- A rail slides through a fixed carriage on a plate. This part ends the outward stroke and keeps the blow off the carriage's plastic end cap.
- Datum: x = 0 where the rail's O-ring lands, x forward; z = 0 the plate's outer face.
- O-ring: 24 mm inside, 6 mm cord, round the rail, its centre at z = 21.
- Rail: 20 wide, from z = 12 to 30, with 1.8 mm bevels on its two edges nearest the plate.
- Cap: from x = 6 forward and z = 0.5 up. It must never be touched.
- Plate: 12 thick, 45 wide, 6061. It may be cut up to 7 deep between x = -5 and 17, and is open for screws from behind.
- Load: 3 kg at 1 m/s, estimated at 2.1 kN, centred at z = 13.1.
- 150 a year, indoors.

There are 6 mm between ring and cap, so the upright is 4 mm thick and keeps 2 mm clear for bending. It is 36 mm wide, like the ring's outside, and 26 high. A notch 22 mm wide lets the rail through with 1 mm a side, and leaves two prongs of 7 mm.

At the root, W is about 94 mm³, so 2.1 kN x 13.1 mm gives 293 MPa. 6061 yields at 240, and 7075-T6 at 460, so it is 7075.

The foot runs forward under the cap, 16 long and 6 thick, flush with the plate's face in a pocket. The pocket's front wall takes the thrust, and the screws only hold the foot down. Two M4 threads, 20 mm apart, take screws from behind the plate.

It is milled from two sides. A 2 mm fillet eases the inner corner at the root.

The model, in OpenSCAD:

```openscad
// Reach stop. An angle that straddles the rail behind the carriage. x = 0 is the face that the O-ring meets, z = 0 the side plate's outer face.

$fn = 96;
eps = 0.01;

CARRIAGE_H = 26;
GUIDE_H = 30;  // carriage's seat to the rail's outer face
RAIL_W = 20;
RAIL_H = 18;
REACH_STOP_T = 4;
REACH_STOP_W = 36;
REACH_STOP_ROOT = 2;
REACH_STOP_CORNER = 3;
REACH_STOP_EDGE = 1;
RAIL_WAY_PLAY = 1;  // its notch round the rail
RAIL_WAY_CORNER = 3.5;
FOOT_L = 16;
FOOT_T = 6;
FOOT_SCREWS = [for (side = [-1, 1]) [8.5, side * 10]];  // two M4 from behind the plate

RAIL_WAY_W = RAIL_W + 2 * RAIL_WAY_PLAY;
RAIL_WAY_FLOOR = GUIDE_H - RAIL_H - RAIL_WAY_PLAY;

// The angle in x and z, with its root rounded
module section() {
    root = [for (i = [0 : 24]) let (a = 270 - i * 90 / 24)
        [REACH_STOP_T + REACH_STOP_ROOT * (1 + cos(a)), REACH_STOP_ROOT * (1 + sin(a))]];
    polygon(concat(
        [[0, -FOOT_T], [FOOT_L, -FOOT_T], [FOOT_L, 0]],
        root,
        [[REACH_STOP_T, CARRIAGE_H], [0, CARRIAGE_H]]
    ));
}

// The outline in y and z, its sides and top drawn in by inset; it runs on below the foot
module front(inset = 0) {
    w = REACH_STOP_W - 2 * inset;
    hull() {
        for (side = [-1, 1])
            translate([side * (REACH_STOP_W / 2 - REACH_STOP_CORNER), CARRIAGE_H - REACH_STOP_CORNER])
                circle(REACH_STOP_CORNER - inset);
        translate([-w / 2, -FOOT_T - 1])
            square([w, FOOT_T]);
    }
}

// Full outline with chamfered edges at both ends in x
module envelope() {
    hull() {
        rotate([90, 0, 90])
            linear_extrude(FOOT_L)
                front(REACH_STOP_EDGE);
        translate([REACH_STOP_EDGE, 0, 0])
            rotate([90, 0, 90])
                linear_extrude(FOOT_L - 2 * REACH_STOP_EDGE)
                    front();
    }
}

module rail_way() {
    translate([-eps, 0, 0])
        rotate([90, 0, 90])
            linear_extrude(REACH_STOP_T + 2 * eps)
                hull()
                    for (y = [-1, 1], z = [RAIL_WAY_CORNER, CARRIAGE_H - RAIL_WAY_CORNER])
                        translate([y * (RAIL_WAY_W / 2 - RAIL_WAY_CORNER), RAIL_WAY_FLOOR + z])
                            circle(RAIL_WAY_CORNER);
}

difference() {
    intersection() {
        rotate([90, 0, 0])
            linear_extrude(REACH_STOP_W + 2, center = true)
                section();
        envelope();
    }
    rail_way();
    for (p = FOOT_SCREWS)
        translate([p[0], p[1], -FOOT_T - eps])
            cylinder(h = FOOT_T + 2 * eps, r = 4 / 2);  // M4
}
```
